This is the body of a robot's wrist. It tilts about one axis and carries the tool drive at right angles to it. z runs along the tilt axis, with z = 0 where the tool axis crosses.

+z end: a reducer output, Ø30, face at z 15, six M3 threads on a 22 mm circle. A fixed ring of 42 mm bore starts at z 12.5, and the reducer's fixed housing fills that bore from z 18. The ring bears a 2 mm zero mark, which this body's own mark must face at zero tilt: toward −x, with the tool toward +y.
−z end: a bearing sleeve with a Ø28 spigot, whose Ø41.5 flange seats at z −22, with four M3 on a 35 mm circle. Fixed parts begin at z −30.8. Radial room is 35 mm, but 34 mm on the tool's side, where the tool drive's Ø60 body begins.
Side: the tool drive's foot, 34 × 23 mm, seats 28 mm from the axis. It has M3 screws at ±13 across and ±6.5 along, and 3 mm dowels at ±13 across. A bevel gear 17.1 mm across goes in through it and meshes inside.

Peak torque is 16 N m; M3 screws take 1.4 N m. 300 a year, in flux fumes.

The gears mesh only if both ends and the side seat agree, so one solid piece holds all three. It is turned from 6061-T6 and milled for the side seat.

The outside is Ø66, from z −30.3 to 12, just clear of the fixed parts. A Ø36 boss reaches through the ring to the reducer, with a 2 mm recess that centres on its output. Behind it a 3 mm web takes the six screws from inside. They hold 6 × 2.4 kN × 0.15 × 11 mm = 24 N m against 16.

The Ø28 bore centres the sleeve and gives the gears their room. A deeper step at that end sinks the sleeve's flange.

A flat at 28 mm cuts a chord 35 mm wide from the barrel, enough for the 34 mm foot. An 18 mm hole in it lets the 17.1 mm gear pass. Dowels clock the tool drive, and the screws only clamp.

CAD program (CadQuery, mm):

```python
"""Wrist barrel."""

import cadquery as cq
from math import cos, radians, sin

LEAD_IN = 0.4  # chamfer on fits
PITCH = {3: 0.5}
TAP_DRILL = {3: 2.5}
CLEAR = {3: 3.4}
TICK = 2


def circle_of(d, count, start=0.0):
    return [(d / 2 * cos(a), d / 2 * sin(a)) for a in (radians(start + 360 * k / count) for k in range(count))]


def corners(x, y):
    return [(x, y), (x, -y), (-x, y), (-x, -y)]


def tap(body, place, points, size, depth):
    """Threaded blind holes, drilled three pitches deeper."""
    return (
        body.copyWorkplane(place).pushPoints(points).circle(size / 2).cutBlind(depth)
        .copyWorkplane(place).pushPoints(points).circle(TAP_DRILL[size] / 2).cutBlind(depth + 3 * PITCH[size])
    )


FLAT_OUTPUT = 30
J5_SEAT = 33
OUT_CIRCLE = 22
WRIST_BARREL, BARREL_NEAR, BARREL_FAR, BARREL_BORE = 66, 12, -30.3, 28
J5_FACE = J5_SEAT - 18
SLEEVE_SEAT = -22
NECK = -28
BARREL_SEAM, SEAM_DEEP = (-BARREL_NEAR - 1, -BARREL_NEAR), 0.4
NECK_SCREWS = corners(13, 6.5)
NECK_DOWELS = [(13, 0), (-13, 0)]
SLEEVE_SCREWS = circle_of(35, 4, 45)
BARREL_PROFILE = [
    (BARREL_BORE / 2, SLEEVE_SEAT + LEAD_IN),
    (BARREL_BORE / 2 + LEAD_IN, SLEEVE_SEAT),
    (42.5 / 2, SLEEVE_SEAT),
    (42.5 / 2, BARREL_FAR),
    (WRIST_BARREL / 2 - 0.5, BARREL_FAR),
    (WRIST_BARREL / 2, BARREL_FAR + 0.5),
    (WRIST_BARREL / 2, BARREL_NEAR - 0.5),
    (WRIST_BARREL / 2 - 0.5, BARREL_NEAR),
    (36 / 2, BARREL_NEAR),
    (36 / 2, J5_FACE + 2),
    (FLAT_OUTPUT / 2 + LEAD_IN, J5_FACE + 2),
    (FLAT_OUTPUT / 2, J5_FACE + 2 - LEAD_IN),
    (FLAT_OUTPUT / 2, J5_FACE),
    (12 / 2, J5_FACE),
    (12 / 2, BARREL_NEAR),
    (BARREL_BORE / 2, BARREL_NEAR),
]

# Each of these planes lies on a face of the barrel
flat = cq.Workplane("XZ", origin=(0, -NECK, 0))
side = cq.Workplane("YZ", origin=(-WRIST_BARREL / 2, 0, BARREL_NEAR - 2.5))
output = cq.Workplane("XY", origin=(0, 0, J5_FACE))
sleeve = cq.Workplane("XY", origin=(0, 0, SLEEVE_SEAT))

seam = (
    cq.Workplane("XY", origin=(0, 0, BARREL_SEAM[0]))
    .circle((WRIST_BARREL + 1) / 2)
    .circle(WRIST_BARREL / 2 - SEAM_DEEP)
    .extrude(BARREL_SEAM[1] - BARREL_SEAM[0])
)

part = (
    cq.Workplane("XZ")
    .polyline(BARREL_PROFILE)
    .close()
    .revolve(360, (0, 0, 0), (0, 1, 0))
    .cut(seam)
)
part = part.copyWorkplane(side).pushPoints([(0, 0)]).circle(TICK / 2).cutBlind(1)

# The neck's flat, with its bore, screws and dowels
part = part.copyWorkplane(flat).pushPoints([(0, 4)]).rect(50, 32).cutBlind(-10)
part = part.copyWorkplane(flat).pushPoints([(0, 0)]).circle(18 / 2).cutBlind(20)
part = tap(part, flat, NECK_SCREWS, 3, 7.5)
part = part.copyWorkplane(flat).pushPoints(NECK_DOWELS).circle(3 / 2).cutBlind(5)

part = part.copyWorkplane(output).pushPoints(circle_of(OUT_CIRCLE, 6)).circle(CLEAR[3] / 2).cutBlind(-3)
part = tap(part, sleeve, SLEEVE_SCREWS, 3, 7)

result = part
```
